Design one blade of a two-blade folding propeller for a spraying drone; seen from above it turns anticlockwise. The blade swings on a 6 mm bolt, 49 mm from the rotor's axis, in a brass bush 10 mm in diameter and 9 mm long. The hub's jaws are 12.2 mm apart, with a 1.6 mm washer on each side of the blade. Inward of the pivot, a 20 mm wide hub block begins 13.3 mm away and must stop the blade 92 degrees either side of straight. Neighbouring rotors are 919 mm apart, and their discs should stay 100 mm clear of each other. Two blades together lift 150 N at 4,000 rpm, and each must stand 4,400 rpm. Expect spray, grit and sun. 1,200 a year.

A twisted aerofoil with a tight-fitting bush is a moulding job, and 30 per cent glass in nylon gives it stiffness. The tip is 341 mm from the pivot, so the disc is 780 mm and clears the next by 139 mm.

Seen from above, the blade is widest, 62.5 mm, at 88 mm out, and narrows to about 19 mm at the tip, while the pitch falls from 15 to 7 degrees as the air speed rises. Edges keep a 1 mm land so that they fill.

The root is 26 mm wide and 9 mm thick, with an eye of 13 mm radius that just passes the hub block. Solid, it would sink and cool slowly, so 1.6 mm grooves from below leave ribs along the pull under a 3.5 mm skin. At 4,400 rpm a 65 g blade pulls 2.6 kN. Beside the bush 126 mm² remains, which makes 21 MPa; on the bush itself it is 29 MPa.

CAD program (CadQuery, mm):

```python
"""Anticlockwise blade."""

import math
import cadquery as cq

BUSH_D = 10
BLADE_T, EYE_R, SHANK_L = 9, 13, 14  # a blade pulls 2.6 kN at 4400 rpm: 21 MPa beside its bush, and 29 MPa on it
EDGE_LAND = 1
BLADE_ROWS = [(9, 11.6, -11.6, 0, 0, 8.6, 8.2), (15, 11.6, -12, 0, 0, 8.5, 7.8), (27, 11.8, -18, 1.5, -2, 7, 3.8), (45, 12.3, -34, 4, -6.5, 5, 1.4),
              *((*row, EDGE_LAND) for row in [(68, 13, -47, 6, -10, 4.3), (88, 13.5, -49, 6.5, -10.5, 4.3), (128, 13, -45, 6, -8, 4.2), (188, 11.5, -36, 5, -5, 3.9),
                                              (258, 8, -26, 4, -2, 3.2), (328, 4, -18, 3, 0.4, 2.3), (341, 3, -16, 3, 0.7, 2)])]
TIP_R = 5
CORING_W, CORING_PITCH, CORING_SKIN, CORING_END = 1.6, 4.5, 3.5, 55  # grooves in the root's underside leave ribs along the pull, and no wall over 4.5
CAMBER = 0.3  # of the rise from trailing to leading edge: 150 N at 4000 rpm
Y = cq.Vector(0, 1, 0)
Z = cq.Vector(0, 0, 1)
BOTH = (1, -1)


def belt(*wheels):
    """The outline of a taut band round circles (x, y, r), anticlockwise; r below 0 is a hollow, 0 a corner."""
    runs = []
    for (x0, y0, r0), (x1, y1, r1) in zip(wheels, wheels[1:] + wheels[:1]):
        a = math.atan2(y1 - y0, x1 - x0) - math.acos((r0 - r1) / math.hypot(x1 - x0, y1 - y0))
        out = cq.Vector(math.cos(a), math.sin(a))
        runs.append((cq.Vector(x0, y0) + out * r0, cq.Vector(x1, y1) + out * r1))
    outline = cq.Workplane("XY").moveTo(runs[0][0].x, runs[0][0].y)
    for (_, q), (after, _) in zip(runs, runs[1:] + runs[:1]):
        outline = outline.lineTo(q.x, q.y)
        if (after - q).Length > 1e-6:
            outline = outline.tangentArcPoint((after.x, after.y), relative=False)
    return outline.close()


def even(rows, count):
    """Rows at steps that grow evenly, on curves that pass through the given ones and never overshoot them."""
    rates = [[(v - u) / (b[0] - a[0]) for u, v in zip(a, b)] for a, b in zip(rows, rows[1:])]
    slopes = [rates[0], *([2 * p * q / (p + q) if p * q > 0 else 0 for p, q in zip(a, b)] for a, b in zip(rates, rates[1:])), rates[-1]]
    out = []
    for i in range(count):
        x = rows[0][0] + (rows[-1][0] - rows[0][0]) * (i / (count - 1) + 2 * (i / (count - 1)) ** 2) / 3
        k = max(j for j in range(len(rows) - 1) if rows[j][0] <= x)
        h = rows[k + 1][0] - rows[k][0]
        t = (x - rows[k][0]) / h
        out.append([(1 + 2 * t) * (1 - t) ** 2 * a + t * (1 - t) ** 2 * h * p + t * t * (3 - 2 * t) * b + t * t * (t - 1) * h * q for a, b, p, q in zip(rows[k], rows[k + 1], slopes[k], slopes[k + 1])])
    return out


BLADE_STATIONS = even(BLADE_ROWS, 28)


def camber(row, s):
    """The point of a blade section's middle line at the share s of its chord."""
    x, lead, trail, lead_z, trail_z = row[:5]
    return cq.Vector(x, lead + (trail - lead) * s, lead_z + (trail_z - lead_z) * s + 4 * CAMBER * (lead_z - trail_z) * s * (1 - s))


def aerofoil(row):
    shares, fullness = (0, 0.04, 0.14, 0.32, 0.55, 0.8, 1), (0, 0.48, 0.85, 1, 0.86, 0.45, 0)
    thick, land = row[5:]
    top, under = ([camber(row, s) + Z * (side * (land + (thick - land) * f) / 2) for s, f in zip(shares, fullness)] for side in BOTH)
    upper, lower = (cq.Edge.makeSpline(skin, parameters=[s ** 0.7 for s in shares]) for skin in (top, under))
    return cq.Wire.assembleEdges([
        upper,
        cq.Edge.makeThreePointArc(top[-1], camber(row, 1) - Y * (land / 8), under[-1]),
        lower,
        cq.Edge.makeThreePointArc(under[0], camber(row, 0) + Y * (land / 8), top[0]),
    ])


def blade_body():
    tip, lead, trail = BLADE_ROWS[-1][:3]
    shank = (
        belt((0, 0, EYE_R), (SHANK_L - 2, 2 - EYE_R, 2), (SHANK_L - 2, EYE_R - 2, 2))
        .extrude(BLADE_T / 2, taper=1.5)
        .mirror("XY", union=True)
    )
    wing = cq.Solid.makeLoft([aerofoil(row) for row in BLADE_STATIONS])
    outline = belt((-SHANK_L, 0, 0), (0, -90, 0), (tip - 40, -60, 0), (tip - TIP_R - 0.2, trail + TIP_R - 2.5, TIP_R), (tip - TIP_R - 0.2, lead - TIP_R + 2, TIP_R), (tip - 40, 50, 0), (0, 90, 0))  # rounds the tip
    return shank.union(cq.Workplane(obj=wing)).intersect(outline.extrude(20, both=True))


def hoop(plane, flare):
    """The outline of the groove that runs round the eye and along both sides, wider by flare all round."""
    loop = 2 * CORING_PITCH
    outer, inner = loop + CORING_W / 2 + flare, loop - CORING_W / 2 - flare
    end = CORING_END + flare
    return (
        plane.moveTo(end, outer)
        .lineTo(0, outer)
        .threePointArc((-outer, 0), (0, -outer))
        .lineTo(end, -outer)
        .lineTo(end, -inner)
        .lineTo(0, -inner)
        .threePointArc((-inner, 0), (0, inner))
        .lineTo(end, inner)
        .close()
    )


def make_blade_ccw():
    body = blade_body()
    depth = BLADE_T + 2
    flare = depth * math.tan(math.radians(0.7))
    top = cq.Workplane("XY", origin=(0, 0, BLADE_T / 2))
    coring = hoop(hoop(top, 0).workplane(offset=-depth), flare).loft(ruled=True)
    for k, start in ((1, 7.5), (0, 9), (-1, 7.5), (-3, 22)):
        length = CORING_END - start + CORING_W
        groove = (
            cq.Workplane("XY", origin=((start + CORING_END) / 2, k * CORING_PITCH, BLADE_T / 2))
            .slot2D(length, CORING_W)
            .workplane(offset=-depth)
            .slot2D(length + 2 * flare, CORING_W + 2 * flare)
            .loft(ruled=True)
        )
        coring = coring.union(groove)
    coring = coring.intersect(body.translate((0, 0, -CORING_SKIN)))
    bush = cq.Workplane("XY").cylinder(BLADE_T, BUSH_D / 2)
    return body.cut(coring).cut(bush)  # moulded round its bush


result = make_blade_ccw()
```
